Two safety scanners hang under the top plate of a driverless vehicle, each on four spacers 85 mm long, and something must set their height, 120 times a year. The plate's underside is 345 mm above the floor and the beam lies 60 mm below the scanner's top; the beam has to pass under 200 mm with a few millimetres to spare, but stay above a cover that ends at 190 mm. From the scanner's upright axis, the spacers stand at 0 and 32 mm inward and 26 mm to each side, held by M4 × 12 countersunk screws that come down through the 4 mm plate; the scanner weighs 600 g and the place is dry.

Spacers alone would put the beam at 345 − 85 − 60 = 200 mm, exactly on the limit. A 3 mm plate between the top plate and the spacers brings it to 197 mm, still 7 mm over the cover. It also leaves the M4 × 12 screws about 5 mm of thread in the spacers; a much thicker plate would take that away.

One plate on top of all four spacers keeps them at the same height, which four loose washers would not do as surely, and it is one thing to hold during assembly. It measures 50 × 70 mm, so that 9 mm of metal lies outside each hole's centre. The holes are 4.5 mm, and the corners have an 8 mm radius.

The scanner's 6 N hardly load it. It is laser-cut from 6061 sheet with no bends, and left bare.

The part in build123d (millimetres):

```python
"""Scanner pad."""

from build123d import *

SCANNER_PAD = 3
CLEAR = {2: 2.4, 2.5: 2.9, 3: 3.4, 4: 4.5, 5: 5.5, 6: 6.6, 8: 9, 10: 11}
CUT = Mode.SUBTRACT


def corners(x, y, at=(0, 0)):
    return [(at[0] + i * x, at[1] + j * y) for i, j in ((1, 1), (-1, 1), (-1, -1), (1, -1))]


def slab(length, width, z0, z1, radius=0, at=((0, 0),), mode=Mode.ADD, plane=Plane.XY):
    with BuildSketch(plane.offset(z0)) as sketch:
        with Locations(*at):
            RectangleRounded(length, width, radius) if radius else Rectangle(length, width)
    extrude(sketch.sketch, z1 - z0, mode=mode)


def discs(d, z0, z1, at=((0, 0),), mode=Mode.ADD, plane=Plane.XY):
    with BuildSketch(plane.offset(z0)) as sketch:
        with Locations(*at):
            Circle(d / 2)
    extrude(sketch.sketch, z1 - z0, mode=mode)


SCANNER_BOLTS = corners(16, 26, (-16, 0))

with BuildPart() as part:
    slab(50, 70, 0, SCANNER_PAD, 8, [(-16, 0)])
    discs(CLEAR[4], 0, SCANNER_PAD, SCANNER_BOLTS, CUT)

result = part.part
```
